- A cooled copper cap hangs over the hot jet stack of a vacuum pump. This collar stands on the cap, carries a leaf spring and lets a ceramic post through.
- Heights count from the cap's flat top face, on its axis.
- Cap: sheet 1.5 mm thick with a 15.1 mm hole.
- Ceramic post: 9 mm across, from 6.5 mm below the face to 8.5 mm above. It stands on the hot stack, rises up to 1.4 mm and must never touch the collar.
- Leaf spring: its flat leg, 0.2 mm thick, stands 9 mm from the axis. An M3 × 4 screw with a 0.5 mm washer holds it, 4 mm above the face. The leaf crosses overhead at 11.6 mm.
- The stack's top lies 6.5 mm below the face when cold.
- High vacuum, oil vapour, stack up to 240 °C.
- Yearly need: 300.

The collar has to hold a screw close to a hot post without touching it. A 12 mm bore leaves 1.5 mm all round the ceramic, so the post can slide upward without touching.

The outside is 18 mm across, which puts the spring's leg at its 9 mm. That leaves a 3 mm wall, enough for six turns of M3 thread. The screw reaches 3.3 mm in, so its tip stands 0.3 mm into the bore and stays 1.2 mm off the ceramic.

Below, a 15 mm spigot centres the collar in the cap, and the shoulder sets its height. The spigot is 3 mm long and ends 3.5 mm above the cold stack, or 2.1 mm when hot. The body is 7.5 mm high, well under the leaf.

All faces but the screw hole are round about one axis, so it is turned from bar. Copper brazes readily to the copper cap; both are then nickel-plated.

CAD program (CadQuery, mm):

```python
"""Cold cap collar."""

import cadquery as cq

COLD_T = 1.5
COLLAR_D, COLLAR_H, COLLAR_BORE, COLLAR_SPIGOT, SPRING_SCREW_UP = 18, 7.5, 12, 15, 4  # an open gap all round the ceramic

spring_screw = (
    cq.Workplane("XZ", origin=(0, 0, SPRING_SCREW_UP))
    .circle(3 / 2)
    .extrude(-COLLAR_D)
)

collar = (
    cq.Workplane("XY")
    .circle(COLLAR_D / 2)
    .extrude(COLLAR_H)
    .union(cq.Workplane("XY").circle(COLLAR_SPIGOT / 2).extrude(-2 * COLD_T))
    .faces(">Z")
    .workplane()
    .hole(COLLAR_BORE)
    .cut(spring_screw)
)

result = collar
```
